Two plates link the centre frame of an 80 kg welding gun to its robot mount; this is the one away from the robot. Take the upper front frame screw as zero, with X rearward and Z up. The frame has M10 threads at (0, 0), (112, 0), (0, -41), (112, -41), (0, -65), (56, -65) and (112, -65), and M6 threads at (24, 0), (85, 0) and (85, -43). A terminal box has M5 threads at (343, -71) and (337, -129). At (383, -105) a cross tube enters from inside with a 40 mm spigot, 5 mm long, and a boss from outside with a 39 mm hub, 7 mm long. In a 3 g stop the plate carries about 550 N m at that point. Production is 200 a year.

The joints set the thickness, not the bending. Spigot and hub together fill 12 mm of the bore, so 15 mm keeps them 3 mm apart. It also lets the M10 heads sink 9 mm and still leaves 6 mm of metal under them.

The plate slopes down from the frame to the mount and is 127 mm high at the 40 mm bore, which sits in the middle of that height. There 550 N m gives 14 MPa, so the plate is stiff rather than highly stressed. In steel it would weigh 6.5 kg; in 7075-T6 it is 2.3 kg, and the alloy stands up to the screw heads.

It is milled from 15 mm plate in one outline. The bore is reamed right through, because it locates the cross tube. The M6 and M5 heads are sunk 6.5 and 5.5 mm, which leaves little for a knock to catch. Paint protects the outside.

The model, in CadQuery:

```python
"""Near side plate, the one away from the robot, drawn in the gun's frame: X rearward, Z up, its outer face toward -Y.

The brief's zero, the upper front frame screw, lies at X 487, Z -83. The far plate has the same outline.
"""

import cadquery as cq

SCREWS = {5: (5.5, 9.5), 6: (6.6, 11), 10: (11, 17.5)}  # ISO 4762 clearance hole, counterbore
LEAD_IN = 0.5

FRAME_HALF, PLATE_T = 65, 15
PLATE_SCREWS = [(487, -83), (599, -83), (487, -124), (599, -124), (487, -148), (543, -148), (599, -148)]
SMALL_SCREWS = [(511, -83), (572, -83), (572, -126)]
BOX_SIDE_SCREWS = [(830, -154), (824, -212)]
BOSS = (870, -188)
SIDE_PLATE = [(468, -69, 1), (603, -69, 20), (947, -140, 2), (945, -255, 3), (887, -255, 20), (474, -166, 2), (474, -139, 5.5), (468, -139, 0)]  # x, z, corner radius
PLATE_SUNK = 9
TUBE_SPIGOT_D = 40

plate = (
    cq.Workplane("XZ", origin=(0, -FRAME_HALF, 0))
    .polyline([(x, z) for x, z, _ in SIDE_PLATE])
    .close()
    .extrude(PLATE_T)
)
for x, z, radius in SIDE_PLATE:
    if radius:
        corner = cq.selectors.NearestToPointSelector((x, -FRAME_HALF - PLATE_T / 2, z))
        plate = plate.edges(corner).fillet(radius)

# frame, small frame and terminal box screws, sunk from the outer face
outer_face = cq.Workplane("XZ", origin=(0, -FRAME_HALF - PLATE_T, 0))
for points, size, sunk in [(PLATE_SCREWS, 10, PLATE_SUNK), (SMALL_SCREWS, 6, 6.5), (BOX_SIDE_SCREWS, 5, 5.5)]:
    hole, counterbore = SCREWS[size]
    plate = plate.copyWorkplane(outer_face).pushPoints(points).cboreHole(hole, counterbore, sunk)

# cross tube, with its lead-in on the inner face
inner_face = cq.Workplane("ZX", origin=(0, -FRAME_HALF, 0))
result = (
    plate.copyWorkplane(inner_face)
    .pushPoints([(BOSS[1], BOSS[0])])
    .cskHole(TUBE_SPIGOT_D, TUBE_SPIGOT_D + 2 * LEAD_IN, 90)
)
```
